Cameras and a gas sensor sit in a sensor head made of a flat base and a cast hood. The joint between them needs a seal to IP65 against cooling spray, at moderate heat. It is opened for service now and then. Quantity 200 a year.

Datum is the head's centre, x to the right and y forward, in mm. Base and hood share a six-sided outline with corners at (±52, -92), (±115, -12) and (±56, 100), which the base rounds to 4 and the hood leaves sharp. The hood's rim is 6 wide. At each corner it widens to a screw boss of 22 radius about that corner, cut off at the outline.

Six M4 screws pass up through the base and the joint into the hood at (±46, -81), (±101, -11) and (±49, 89). Their heads are outside, under the base, with no seals of their own. Round each sits a steel spacer, 7 outside and 2 high, which sets the gap. Nothing may reach into the space inside the rim.

The spacers fix the gap at 2 mm, whatever the screws' torque. What remains is a material soft enough to fill it all round, including between the screws, where the rim is only 6 mm wide.

Closed-cell foam, 3 mm thick, is squeezed by a third. That takes up small errors in the milled rim and the painted base with little force, and closed cells do not soak up spray.

The seal is one piece, so it has no joints to leak. It follows the rim and fills the corner bosses, but does not enter the room inside. Six holes of 7.4 mm pass the 7 mm spacers freely. At least 7 mm of foam remains between each hole and the outside. Water can still creep in under a screw's head and up through the base, so the foam between each hole and the room inside must seal too: it is 4.3 mm wide at the side screws and over 5 mm at the others.

It is laser cut from sheet, which needs no cutting die for 200 pieces a year.

CAD program (build123d, mm):

```python
"""Head gasket."""

from build123d import *

GASKET_GAP = 4
HEAD_PLAN = [(52, -92), (115, -12), (56, 100), (-56, 100), (-115, -12), (-52, -92)]
HEAD_WALL = 6
HEAD_BOSS_R = 22
HEAD_GASKET_T, HEAD_GAP = 3, 2  # closed-cell foam, free and squeezed
HEAD_SCREWS = [(s * x, y) for s in (-1, 1) for x, y in ((46, -81), (101, -11), (49, 89))]
GASKET_STOPS = {4: (4.3, 7, HEAD_GAP), 6: (6.4, 12, GASKET_GAP), 8: (8.4, 16, GASKET_GAP)}  # spacers in the gaskets' holes: the screws clamp through them
DOWN = (Align.CENTER, Align.CENTER, Align.MAX)


def outline(points, plane=Plane.XY):
    """A closed sketch through (u, v) or (u, v, corner radius)."""
    corners = [p[:2] for p in points]
    if sum(a[0] * b[1] - a[1] * b[0] for a, b in zip(corners, corners[1:] + corners[:1])) < 0:
        corners.reverse()
    with BuildSketch(plane) as sketch:
        Polygon(*corners, align=None)
        for u, v, radius in (p for p in points if len(p) > 2):
            fillet(sketch.vertices().sort_by_distance((u, v, 0))[0], radius)
    return sketch.sketch


def holes(plane, points, diameter, depth):
    """Plain holes down from a plane."""
    with Locations(plane), Locations(*points):
        Cylinder(diameter / 2, depth, align=DOWN, mode=Mode.SUBTRACT)


def level(z):
    return Plane.XY.offset(z)


with BuildPart() as gasket:  # squeezed to HEAD_GAP
    with BuildSketch():
        Polygon(*HEAD_PLAN, align=None)
        offset(amount=-HEAD_WALL, kind=Kind.INTERSECTION, mode=Mode.SUBTRACT)
        with Locations(*HEAD_PLAN):
            Circle(HEAD_BOSS_R)
        add(outline([(*p, 4) for p in HEAD_PLAN]), mode=Mode.INTERSECT)
    extrude(amount=HEAD_GASKET_T)
    holes(level(HEAD_GASKET_T), HEAD_SCREWS, GASKET_STOPS[4][1] + 0.4, HEAD_GASKET_T)

result = gasket.part
```
